This is the fixed body of a double-acting air cylinder with two 10 mm pistons on axes 20 mm apart, working at 0.7 MPa and proof tested at 1.05 MPa; 10,000 are needed a year. Measured from the front face, each axis takes a 12 mm diameter guide stack between 1.2 mm (a 0.6 mm circlip) and 33 mm, whose last piece can spring back 0.4 mm and whose last 4.4 mm let air past, then 50 mm of travel for a 15 mm long piston assembly, 1.8 mm of air room, and a 12 mm rear cover whose seat and circlip need 5.2 mm. M5 air fittings serve both bores at 30 and 98 mm, M3 machine screws hold it on its centre line at 20 and 60 mm, flat or on edge, an M4 stop bolt enters midway between the rods and 5.5 mm off their plane, and two T-shaped switches, 6.1 mm wide at the foot and 5.2 mm at the neck, lie beside the bores.

The interfaces add up to 33 + 50 + 15 + 1.8 + 5.2 = 105 mm of length. The section is constant, so I extrude it in 6063-T6. That forms the undercut switch grooves without cutting.

The section is 46 x 17 mm, with grooves 34 mm apart. Bores at mid-thickness would let the grooves break into the 12 mm seats, so the bores sit 1.5 mm toward the back. About 1 mm of wall remains on both sides of the seats. It narrows to 0.7 mm at the circlip grooves and 0.6 mm at the chamfered mouths, which lie outside the seals and carry no air pressure.

Bores and seats are cut 0.03 mm over size, because 25 microns of hard anodise take 0.025 mm back. The front seat is 32.6 mm deep, 0.4 mm short of the stack's end, so the springy last piece holds the stack tight. A 30 degree lead-in at the shoulder lets the piston seal enter uncut.

One 2 mm passage per port position runs right across both bores, so a single fitting feeds them. The ports have flat floors, on which a plug can seal.

CAD program (FreeCAD, mm):

```python
"""Housing. z runs from the rear end at 0 to the front face at 105; the switch grooves are at -x."""

import math
import FreeCAD as App
import Part
from FreeCAD import Vector

BORE = 10
ROD_PITCH = 20
ROD_X = 1.5  # the rods' plane lies this far behind the middle of the housing
LEAD_IN = 0.3
EDGE_BREAK = 0.2
SEAL_ANGLE = 30  # of the lead-ins that a seal passes
TAP_DRILL = {3: 2.5, 4: 3.3, 5: 4.2}
DRILL_POINT = 140
HOUSING_L = 105
HOUSING_W = 46
HOUSING_T = 17
HOUSING_R = 0.5
GROOVE_PITCH = 34  # switch grooves
GROOVE_MOUTH = 5.5
GROOVE_W = 6.4
GROOVE_DEPTH = 4.3
GROOVE_LIP = 0.6
GROOVE_R = 0.4
RELIEF_FROM = 12.5  # reliefs in the back face, from the middle outward
RELIEF_FLOOR = 15.4
RELIEF_TO = 19.4
RELIEF_DEPTH = 2.2
SEAT_D = 12  # H7, for the 6 x 12 x 19 ball bushing and both covers
COAT_ROOM = 0.03  # bores and seats are cut so far over size; 25 microns of hard anodise take 0.025 of it back
BORE_CUT = BORE + COAT_ROOM
SEAT_CUT = SEAT_D + COAT_ROOM
FRONT_SEAT = 32.6  # depth; 0.4 short of the stack's end, which the springy last piece takes up
REAR_SEAT = 5.2  # depth
MOUTH_CHAMFER = 0.4
SEAL_LEAD = 0.4  # lead-in for the piston seal
RING_EDGE = 1.2
RING_GROOVE_D = 12.6  # for the inverted bore circlip JV 12
RING_GROOVE_W = 0.7
MOUNT_FROM_FRONT = (20, 60)
MOUNT_HOLE = 3.4  # for M3 cap screws, ISO 4762
CBORE_D = 6.5
CBORE_DEPTH = 3.3
SIDE_M = 3
SIDE_THREAD = 5.2  # depth; about 4.5 of it is full form
SIDE_DRILL = 6
SIDE_SINK = 3.4
PORT_M = 5  # M5 x 0.8 air ports
PORT_THREAD = 4.6  # depth; 3.4 of it is full form, and plug and air fitting need 2.5
PORT_DRILL = 5.8  # flat floor, on which a plug seals
PORT_SINK = 5.4
FRONT_PORT_Z = HOUSING_L - 30
REAR_PORT_Z = 7
PASSAGE_D = 2  # joins the ports and both bores
BOLT_X = -4
BOLT_THREAD = 12  # depth
BOLT_DRILL = 14
BOLT_SINK = 4.4
BOLT_M = 4
SHOULDER_Z = HOUSING_L - FRONT_SEAT
MOUNT_Z = [HOUSING_L - back for back in MOUNT_FROM_FRONT]
PORT_Z = [FRONT_PORT_Z, REAR_PORT_Z]
ROD_A_Y, ROD_B_Y = ROD_PITCH / 2, -ROD_PITCH / 2
BORES = [(ROD_X, ROD_A_Y), (ROD_X, ROD_B_Y)]


def revolved(*points):
    """A solid of revolution about z, from (diameter, z) corners."""
    corners = [Vector(d / 2, 0, z) for d, z in points]
    face = Part.Face(Part.makePolygon(corners + corners[:1]))
    return face.revolve(Vector(0, 0, 0), Vector(0, 0, 1), 360)


def placed(shape, point, out):
    """A copy with its origin at the point and its z axis along out."""
    return shape.transformed(App.Placement(point, App.Rotation(Vector(0, 0, 1), out)).toMatrix())


def drill_point(d):
    return d / 2 / math.tan(math.radians(DRILL_POINT / 2))


def ramp(rise, angle=SEAL_ANGLE):
    """The length along the axis of a cone that rises so far."""
    return rise / math.tan(math.radians(angle))


def tapped_hole(m, thread, drilled, sink, flat=False):
    """The room of a countersunk, blind tapped hole that runs from z = 0 down."""
    core = TAP_DRILL[m]
    point = 0 if flat else drill_point(core)
    return revolved((0, 0), (sink, 0), (m, (m - sink) / 2), (m, -thread), (core, -thread), (core, -drilled), (0, -drilled - point))


def mounting_hole():
    """The room of a counterbored through hole with broken edges, from z = 0 down."""
    return revolved((0, 0), (CBORE_D + 2 * LEAD_IN, 0), (CBORE_D, -LEAD_IN), (CBORE_D, -CBORE_DEPTH),
                    (MOUNT_HOLE + 2 * EDGE_BREAK, -CBORE_DEPTH), (MOUNT_HOLE, -CBORE_DEPTH - EDGE_BREAK),
                    (MOUNT_HOLE, -HOUSING_T), (0, -HOUSING_T))


def housing_outline():
    """The extruded section as (x, y, corner radius), counter-clockwise."""
    face, back, side = -HOUSING_T / 2, HOUSING_T / 2, HOUSING_W / 2
    y, mouth, wide = GROOVE_PITCH / 2, GROOVE_MOUTH / 2, GROOVE_W / 2
    lip, floor = face + GROOVE_LIP, face + GROOVE_DEPTH
    under, low = lip + wide - mouth, back - RELIEF_DEPTH
    half = [(back, RELIEF_FROM, GROOVE_R), (low, RELIEF_FLOOR, 2 * HOUSING_R), (low, RELIEF_TO, GROOVE_R), (back, RELIEF_TO, GROOVE_R),
            (back, side, HOUSING_R), (face, side, HOUSING_R),
            (face, y + mouth, LEAD_IN), (lip, y + mouth, 0), (under, y + wide, 0), (floor, y + wide, GROOVE_R),
            (floor, y - wide, GROOVE_R), (under, y - wide, 0), (lip, y - mouth, 0), (face, y - mouth, LEAD_IN)]
    return half + [(x, -y, r) for x, y, r in reversed(half)]


def housing_section():
    corners = housing_outline()
    points = [Vector(x, y, 0) for x, y, _ in corners]
    bends = []  # start, middle and end of each corner's arc
    for i, (_, _, r) in enumerate(corners):
        p = points[i]
        if not r:
            bends.append((p, p, p))
            continue
        before = (points[i - 1] - p).normalize()
        after = (points[(i + 1) % len(points)] - p).normalize()
        half = before.getAngle(after) / 2
        reach = r / math.tan(half)
        inward = (before + after).normalize()
        bends.append((p + before * reach, p + inward * (r / math.sin(half) - r), p + after * reach))
    edges = []
    for i, (start, middle, end) in enumerate(bends):
        edges.append(Part.LineSegment(bends[i - 1][2], start).toShape())
        if corners[i][2]:
            edges.append(Part.Arc(start, middle, end).toShape())
    return Part.Face(Part.Wire(edges))


def seat(depth):
    """The room of a cover seat with its lead-in and ring groove, from z = 0 down."""
    far = RING_EDGE + RING_GROOVE_W
    return revolved((0, 0), (SEAT_CUT + 2 * MOUTH_CHAMFER, 0), (SEAT_CUT, -MOUTH_CHAMFER), (SEAT_CUT, -RING_EDGE), (RING_GROOVE_D, -RING_EDGE),
                    (RING_GROOVE_D, -far), (SEAT_CUT, -far), (SEAT_CUT, -depth), (0, -depth))


sides = [(Vector(0, way, 0), way * HOUSING_W / 2) for way in (-1, 1)]
housing = housing_section().extrude(Vector(0, 0, HOUSING_L))
for x, y in BORES:
    housing = housing.cut(Part.makeCylinder(BORE_CUT / 2, HOUSING_L, Vector(x, y, 0)))
    housing = housing.cut(seat(FRONT_SEAT).translated(Vector(x, y, HOUSING_L)))
    lead = ramp(SEAL_LEAD)
    housing = housing.cut(Part.makeCone(BORE_CUT / 2, BORE_CUT / 2 + SEAL_LEAD, lead, Vector(x, y, SHOULDER_Z - lead)))
    housing = housing.cut(placed(seat(REAR_SEAT), Vector(x, y, 0), Vector(0, 0, -1)))

# Ports on both narrow sides, each pair joined through both bores
port = tapped_hole(PORT_M, PORT_THREAD, PORT_DRILL, PORT_SINK, flat=True)
for z in PORT_Z:
    for out, y in sides:
        housing = housing.cut(placed(port, Vector(ROD_X, y, z), out))
    housing = housing.cut(Part.makeCylinder(PASSAGE_D / 2, HOUSING_W, Vector(ROD_X, -HOUSING_W / 2, z), Vector(0, 1, 0)))

# Mounting: tapped in the narrow sides, counterbored through the face with the switch grooves
side_hole = tapped_hole(SIDE_M, SIDE_THREAD, SIDE_DRILL, SIDE_SINK, flat=True)
for z in MOUNT_Z:
    for out, y in sides:
        housing = housing.cut(placed(side_hole, Vector(0, y, z), out))
    housing = housing.cut(placed(mounting_hole(), Vector(-HOUSING_T / 2, 0, z), Vector(-1, 0, 0)))
bolt_hole = tapped_hole(BOLT_M, BOLT_THREAD, BOLT_DRILL, BOLT_SINK)
housing = housing.cut(bolt_hole.translated(Vector(BOLT_X, 0, HOUSING_L)))

result = housing.removeSplitter()
Part.show(result)
```
